We need the first gear of a servo's train, the one on the motor. Measure from the motor's front face, z = 0. The shaft is 1 mm thick and ends at z 2.3; a boss round it ends at z 0.7.

It drives a brass wheel of 40 teeth, module 0.2, 20°, profile shift +0.1, 8.44 mm over the tips. The centres are 5.1 mm apart, and the wheel lies between z 1.7 and 2.2. The reduction is 4:1. The motor is fitted from below with this gear already on it, through a 2.9 mm hole whose roof is at z 2.5.

It turns at about 26,700 rpm both ways and passes 5 mN m at stall, in grease. There is no room for a screw or a key. Yearly need: 10,000.

4:1 against 40 teeth means 10 teeth. So few would be undercut at 20°, so the profile is shifted by +0.4, which also brings the centres to 5.1 mm. The tips measure 2.5 mm and pass the hole with 0.2 mm all round.

The section is the same from end to end, so it is drilled and parted from drawn brass pinion wire, C360, which brings the teeth with it. A broach sizes the bore to 0.99 mm, for a press fit on the 1 mm shaft. About 0.33 mm of metal is left between bore and tooth roots.

The wheel needs only 0.5 mm of tooth. I make the pinion 1.5 mm long for its grip on the shaft: it starts 0.1 mm above the boss and ends level with the shaft's tip. The tooth force is small, 5 mN m / 1 mm = 5 N, so brass will do.

The part in build123d (millimetres):

```python
"""Motor pinion. z = 0 is its end next to the motor, 0.8 mm above the motor's front face."""

from collections import namedtuple
from math import acos, cos, pi, radians, sin, tan
from build123d import *

Gear = namedtuple("Gear", "teeth module shift tip thinned angle", defaults=[20])
MOTOR_PINION = Gear(10, 0.2, 0.4, 2.5, 0.02)
ROOT_ROUND = 0.3  # height of the rounded root, in modules
MOTOR_PINION_L = 1.5
MOTOR_PINION_BORE = 0.99


def polar(r, angle):
    return r * cos(angle), r * sin(angle)


def root_d(gear):
    return gear.module * (gear.teeth - 2.5 + 2 * gear.shift)


def flank(gear, foot, outer, thinned):
    """Radius and half angle of a tooth at five points of its involute, from the foot's radius, or the base circle's if that is larger, to the outer diameter."""
    pressure = radians(gear.angle)
    base = gear.module * gear.teeth / 2 * cos(pressure)
    half = (pi / 2 + 2 * gear.shift * tan(pressure) - thinned / gear.module) / gear.teeth + tan(pressure) - pressure
    start = max(foot, base)
    radii = [start + (outer / 2 - start) * (k / 4) ** 1.5 for k in range(5)]
    return [(r, half - tan(acos(base / r)) + acos(base / r)) for r in radii]


def toothed(gear, inner=None, outer=None, thicker=0, root=ROOT_ROUND):
    """The face of a spur gear with rounded roots, and one tooth on +x."""
    inner, outer, pitch = inner or root_d(gear), outer or gear.tip, 2 * pi / gear.teeth
    foot = inner / 2 + root * gear.module
    side = flank(gear, foot, outer, gear.thinned - thicker)
    (start, wide), (tip, narrow) = side[0], side[-1]
    edges = []
    for middle in (k * pitch for k in range(gear.teeth)):
        for way in (-1, 1):
            edges.append(Edge.make_spline([Vector(polar(r, middle + way * a)) for r, a in side]))
            if start > foot + 1e-6:
                edges.append(Edge.make_line(polar(foot, middle + way * wide), polar(start, middle + way * wide)))
        edges.append(Edge.make_three_point_arc(*(polar(tip, middle + a) for a in (-narrow, 0, narrow))))
        edges.append(Edge.make_three_point_arc(polar(foot, middle + wide), polar(inner / 2, middle + pitch / 2), polar(foot, middle + pitch - wide)))
    face = Face(Wire(edges))
    return face if face.normal_at().Z > 0 else -face


teeth = toothed(MOTOR_PINION)
with BuildPart() as pinion:
    extrude(teeth, MOTOR_PINION_L)
    Hole(MOTOR_PINION_BORE / 2)

result = pinion.part
```
